- Couples a gearmotor's shaft to the track sprocket of a small robot, across the gap between them.
- Datum: inner edge of the track, distances outboard along the shaft.
- Shaft: acetal, 5.4 mm with two flats 3.7 mm apart, from -7.9 to 0.1 mm. Its end has a 1.7 mm pilot hole, 7.5 mm deep.
- The motor case ends at -9 mm. A fixed plate with a 13 mm hole surrounds the shaft from -9 to -6 mm.
- Sprocket: ABS, with a hexagonal socket 9.1 mm across flats from 11 to 21 mm, narrowing by 1° a side, to be joined for good. Beyond it the wheel is open for a screwdriver.
- Torque 0.08 N m at stall. Side load up to 3.7 N, as far out as 42 mm.
- The owner must be able to fit and remove the wheel with hand tools.
- 10,000 a year.

Because the side load sits far outboard, the hub must hold nearly the whole length of the shaft's flats. It therefore starts at -7.5 mm, inside the plate's hole, where its 12 mm body has 0.5 mm clearance.

It is moulded in ABS, which bonds to the wheel with solvent cement. The shaft socket is 0.04 mm under size over its last 3 mm and opens slightly toward the mouth, so it pushes on easily and grips at the end. A slot beside each flat keeps the walls there near 1.4 mm.

A 2.7 mm floor closes the socket. A 2.2 x 9.5 mm tapping screw passes it and bites 6.8 mm into the shaft. A driver reaches it through a bore that narrows from 5.7 to 5.1 mm.

The hexagon is 9 mm across flats and 10 mm long, tapered like its socket. The shoulder behind it seats on the wheel and sets its position.

The model, in build123d:

```python
"""Sprocket hub."""

from build123d import *

PLATE_X = 47.5                      # inner face of a side plate
TRACK_X = 56.5                      # inner edge of a track; heights on the wheels count from here
LEAD_IN = 0.3
DRAFT = 1
COUPLING_D = 12
COUPLING_FROM = -7.5                # the hub reaches into the side plate, to hold the whole length of the shaft's flats
HEX_AF, HEX_FROM, HEX_TO = 9, 11, 21            # the hub's shoulder seats on the sprocket where the hexagon begins
DRIVER_BORE, SCREW_SEAT = 5.7, 2.8              # in the hub: its mouth, and the floor under the screw's head
SHAFT_GRIP, GRIP_L = 0.04, 3                    # the bottom of the hub's socket is so much smaller than the motor's shaft
CORING_SLOT, CORING_PITCH, CORING_DEPTH = (3.6, 1.4), 7.8, 9.5
SCREW_HOLE = 2.4
CASE_T = 18.8
SHAFT_D = 5.4
SHAFT_FLATS = 3.7
SHAFT_L = 37
MOTOR_X = PLATE_X - CASE_T / 2
SHAFT_END = MOTOR_X + SHAFT_L / 2 - TRACK_X


def at_z(z):
    return Plane.XY.offset(z)


def double_flat(plane, diameter, flats):
    with BuildSketch(plane) as section:
        Circle(diameter / 2)
        Rectangle(diameter + 1, flats, mode=Mode.INTERSECT)
    return section.sketch


with BuildPart() as hub:
    with BuildSketch(at_z(COUPLING_FROM)):
        Circle(COUPLING_D / 2)
    extrude(amount=HEX_FROM - COUPLING_FROM, taper=DRAFT)
    with BuildSketch(at_z(HEX_FROM)):
        RegularPolygon(HEX_AF / 2, 6, major_radius=False)
    extrude(amount=HEX_TO - HEX_FROM, taper=DRAFT)
    chamfer(hub.edges().group_by(Axis.Z)[-1], LEAD_IN)
    # Push-fit socket for the TT gearmotor's double-flat shaft, straight where it grips, with a coring slot beside each flat
    grip = double_flat(at_z(SHAFT_END - GRIP_L), SHAFT_D - SHAFT_GRIP, SHAFT_FLATS - SHAFT_GRIP)
    extrude(grip, amount=GRIP_L, mode=Mode.SUBTRACT)
    extrude(grip, amount=COUPLING_FROM - SHAFT_END + GRIP_L, taper=-DRAFT / 2, mode=Mode.SUBTRACT)
    chamfer(hub.faces().sort_by(Axis.Z)[0].inner_wires()[0].edges(), LEAD_IN)
    with BuildSketch(at_z(COUPLING_FROM)), GridLocations(0, CORING_PITCH, 1, 2):
        SlotOverall(*CORING_SLOT)
    extrude(amount=CORING_DEPTH, taper=DRAFT, mode=Mode.SUBTRACT)
    with BuildSketch(at_z(HEX_TO)):
        Circle(DRIVER_BORE / 2)
    extrude(amount=SCREW_SEAT - HEX_TO, taper=DRAFT, mode=Mode.SUBTRACT)
    fillet(hub.edges().filter_by_position(Axis.Z, SCREW_SEAT - 0.1, SCREW_SEAT + 0.1), LEAD_IN)
    with Locations((0, 0, SCREW_SEAT)):
        Hole(SCREW_HOLE / 2)

result = hub.part
```
